Two of these posts hold one side of a bottle shelf above an instrument's deck. The deck's edge stands up as a 3 mm thick fence; an M8 bolt with a 14 mm head goes through it 11 mm below its top. The shelf's underside is 162 mm above the fence's top, directly over the fence's outer face, and an M6 stud comes down through it and reaches 10 mm into the post. A detector stands 16 mm inside that outer face. With a 50 N sideways knock on the bottles, the more heavily loaded post carries 140 N; the other may be pulled up with 55 N when only one bottle is on the shelf. Make 600 a year.

The post must stand directly above a thin fence, yet be held by one bolt. I start from 25 mm aluminium bar, 187 mm long, and mill away half of its lowest 25 mm. The flat lies against the fence's outer face, and the step rests on its top edge. The shelf's weight then goes straight into the fence, and the step keeps the post from turning about the bolt. The bolt handles the small upward pull.

A 9 mm cross hole takes the M8 bolt. Its head needs a flat seat on the round side, so there is a 15 mm spot face, 3 mm deep, with 9.5 mm of metal left behind it.

The top has an M6 thread 16 mm deep, more than the stud's 10 mm, so the shelf is clamped before the stud bottoms. At 25 mm across, the post stays 3.5 mm clear of the detector. It is anodised.

The part in build123d (millimetres):

```python
"""Thick post. z = 0 is its foot, 25 below the fence's top; y = 0 is the fence's outer face, with the detector toward +y.

FENCE_TOP, POST_FOOT, POST_BOLT_Z and SHELF_Z are heights above the bench.
"""

from build123d import *

PITCH = {2: 0.4, 3: 0.5, 4: 0.7, 5: 0.8, 6: 1, 8: 1.25, 10: 1, 12: 1}  # M10 and M12 are fine threads
CLEAR = {2: 2.4, 3: 3.4, 4: 4.5, 5: 5.5, 6: 6.6, 8: 9}
DOWN = (0, 0, -1)
FRONT = (1, 0, 0)
RIGHT = (0, 1, 0)
LEFT = (0, -1, 0)
FENCE_TOP = 436
POST_D = 25
POST_FOOT, POST_BOLT_Z, POST_SPOT, POST_THREAD = 411, 425, 1.5, 16
SHELF_Z = 598
LOW = (Align.CENTER, Align.CENTER, Align.MIN)


def aim(point, way, x=None):
    """A place at the point with its z along the way."""
    return Location(Plane(origin=point, x_dir=x or (RIGHT if abs(way[0]) > 0.9 else FRONT), z_dir=way))


def block(xs, ys, zs, mode=Mode.ADD):
    with Locations((min(xs), min(ys), min(zs))):
        Box(abs(xs[1] - xs[0]), abs(ys[1] - ys[0]), abs(zs[1] - zs[0]), align=(Align.MIN,) * 3, mode=mode)


def boss(points, way, d, length, mode=Mode.ADD):
    with Locations(*[aim(p, way) for p in points]):
        Cylinder(d / 2, length, align=LOW, mode=mode)


def drill(points, way, d, depth):
    boss(points, way, d, depth, Mode.SUBTRACT)


def tap(points, way, size, depth):
    """A blind thread, with the core hole two pitches deeper."""
    drill(points, way, size, depth)
    drill(points, way, size - PITCH[size], depth + 2 * PITCH[size])


def turned(points):
    """A profile of (radius, z), revolved about z."""
    revolve(Face(Wire.make_polygon([(r, 0, z) for r, z in points])), Axis.Z)


def bar(d, length, edge=0.5):
    turned([(0, 0), (d / 2 - edge, 0), (d / 2, edge), (d / 2, length - edge), (d / 2 - edge, length), (0, length)])


length, bolt = SHELF_Z - POST_FOOT, POST_BOLT_Z - POST_FOOT
with BuildPart() as post:
    bar(POST_D, length, 1)
    tap([(0, 0, length)], DOWN, 6, POST_THREAD)
    block((-POST_D, POST_D), (0, POST_D), (0, FENCE_TOP - POST_FOOT), Mode.SUBTRACT)  # its step stands on the deck's fence
    drill([(0, 0, bolt)], LEFT, CLEAR[8], POST_D)
    drill([(0, -POST_D / 2, bolt)], RIGHT, 15, 2 * POST_SPOT)

result = post.part
```
